Two ball bearings, 25 × 47 × 12 mm, carry a vertical spindle. Their facing sides are 13 mm apart, and your part keeps the inner rings at that distance. An M8 screw clamps the stack with up to 16 kN. The inner rings are 32 mm across outside; nothing turning may touch the outer rings or the 46.98 mm housing bore.

Assembly decides the rest. The lower bearing is pressed in, your part is dropped on it, and the upper bearing is pressed over it. Only then does the 25.01 mm shaft come down from above, its end chamfered by 0.5 mm. Nobody can reach in to centre the part by then. It runs greased and sealed at up to 400 rpm. 600 a year.

The part is a 13 mm sleeve that must also centre itself while there is no shaft. I turn it in one piece from free-cutting steel and blacken it against rust in storage.

The ends are 31 mm across, so they bear on the 32 mm inner rings only. The bore is 25.2 mm, free on the shaft. A collar 46 mm across and 4 mm wide sits between the ends, at least 3 mm from either bearing. In the 46.98 mm housing bore it lets the sleeve lie at most 0.49 mm off centre. An 0.8 mm chamfer at the top of the bore and the shaft's own chamfer take up that error, and the shaft pushes the sleeve true. After that the collar runs free.

The upper end is the smallest area, about 162 mm² after its chamfers. At 16 kN that is 99 MPa, well within this steel.

The part in FreeCAD (millimetres):

```python
"""Spacer."""

import FreeCAD as App
import Part
from FreeCAD import Vector

MAIN_BEARING = (25, 47, 12)
BEARING_ZS = (-12, 13)
SPACER_L = BEARING_ZS[1] - BEARING_ZS[0] - MAIN_BEARING[2]
SPACER_OUT = [(15.5, 0, 0.3), (15.5, 3), (23, 3, 0.5), (23, 7, 0.5), (15.5, 7), (15.5, SPACER_L, 0.3)]  # its collar centres it until the shaft is in
SPACER_IN = [(12.6, 0), (12.6, SPACER_L, 0.8)]


def outline(outer, bore):
    """The closed half section of a turned piece."""
    ring = [*outer, *bore[::-1]]
    corners = []
    for before, (r, z, *cut), after in zip([ring[-1], *ring], ring, [*ring[1:], ring[0]]):
        corner = Vector(r, 0, z)
        if cut:
            for p in (before, after):
                way = Vector(p[0] - r, 0, p[1] - z).normalize()
                corners.append(corner + way * cut[0])
        else:
            corners.append(corner)
    return Part.makePolygon([*corners, corners[0]])


profile = Part.Face(outline(SPACER_OUT, SPACER_IN))
result = profile.revolve(Vector(0, 0, 0), Vector(0, 0, 1), 360)
Part.show(result)
```
